- Closes the open underside of a robot's lamp bar and carries a dome camera that hangs below it.
- Datum in mm: the middle of the opening; x along the bar, y forward.
- Opening: 706 between the arch legs' flanges. The bar's front and rear walls have inner faces 221 apart and outer faces about 228 apart.
- Fixing points: four flat bridges across the opening at x -325, -120, 120 and 325, each with M5 threads at y -70 and +70, flush with the cover's upper face.
- Camera: 0.26 kg, base 108 diameter, centre at x 0, y 1.7. Two M4 screws from below at x -44 and +44; its 4 mm lead goes up through the middle.
- Leads to lamps, beacon and camera lie above and must be reachable.
- Snow from below, shocks of 3 g, -25 °C.
- 20 a year.

With a shock of 3 g the camera pulls with about 10 N, and the bridges hold the sheet every 205 to 240 mm. A flat 2 mm sheet of aluminium 5052-H32 is enough, with no folds. The alloy stands up to salt without paint, so laser cutting and two countersinks are all the work.

The cover is 702 mm long, which leaves 2 mm at each leg. Its width of about 220.7 mm follows the bar's inner faces. Eight 5.5 mm holes take M5 screws into the bridges, and taking these out gives access to all the leads.

The camera's screws come from below, where no nut could be held once the cover is up. So the sheet has two seats for M4 rivet nuts, countersunk on the lower face to let the camera's base lie flat. A 24 mm hole between them passes the lead, and the camera's base hides it.

The part in build123d (millimetres):

```python
"""Crossbar cover. The middle of the opening lies at x = 0, y = 282.3 here, and the cover's lower face on z = 0."""

import math
from build123d import *

SHEET = 3
PANEL = 2  # aluminium cladding
RIVET_NUTS = {4: (6, 7, 8, 4.5), 5: (7, 8, 9.5, 5.5), 6: (9, 10, 11.5, 6.5), 10: (13, 14.5, 17, 9)}
CLEAR = {3: 3.2, 4: 4.5, 5: 5.5, 6: 6.6, 8: 9, 10: 11, 12: 13.5}
DECK_Z = 513
ARCH_X, ARCH_TOP, ARCH_FLANGE, BAR_Z = 391, 1060, 38, 965
ARCH_FOOT_Z = DECK_Z + PANEL
ARCH_REAR, ARCH_FRONT = (16, 196), (289, 422)  # y of the legs' edges, at the foot and at the top
BRIDGE_X = (-325, -120, 120, 325)
CAMERA_Y = 284
CAMERA_BOLT_X = 44
SIDES = (1, -1)


def nut_seats(places, d, sheet):
    """Holes for countersunk rivet nuts; each place lies on the sheet and faces out of it."""
    hole, sink = RIVET_NUTS[d][:2]
    with Locations(*places):
        CounterSinkHole(hole / 2, sink / 2, sheet + 1, counter_sink_angle=90)


def circles(points, d):
    with Locations(*points):
        Circle(d / 2, mode=Mode.SUBTRACT)


def under(place, depth):
    """The place that faces the other way, a depth below: a nut's."""
    return place * Pos(0, 0, -depth) * Rot(180, 0, 0)


def arch_y(edge, z, inward=0):
    """y of the legs' rear or front edge at a height, or of a face so far inside it."""
    lean = (edge[1] - edge[0]) / (ARCH_TOP - ARCH_FOOT_Z)
    return edge[0] + lean * (z - ARCH_FOOT_Z) + inward * math.hypot(1, lean) * (1 if edge == ARCH_REAR else -1)


BRIDGE_Y = (arch_y(ARCH_REAR, BAR_Z + SHEET, 2 * SHEET), arch_y(ARCH_FRONT, BAR_Z, 2 * SHEET))
COVER_SCREWS = [(x, sum(BRIDGE_Y) / 2 + s * 70) for x in BRIDGE_X for s in SIDES]

with BuildPart() as cover:
    with BuildSketch():
        with Locations((0, sum(BRIDGE_Y) / 2)):
            RectangleRounded(2 * (ARCH_X - ARCH_FLANGE) - 4, BRIDGE_Y[1] - BRIDGE_Y[0], 3)
        circles(COVER_SCREWS, CLEAR[5])
        circles([(0, CAMERA_Y)], 24)
    extrude(amount=PANEL)
    nut_seats([under(Pos(s * CAMERA_BOLT_X, CAMERA_Y), 0) for s in SIDES], 4, PANEL)

result = cover.part
```
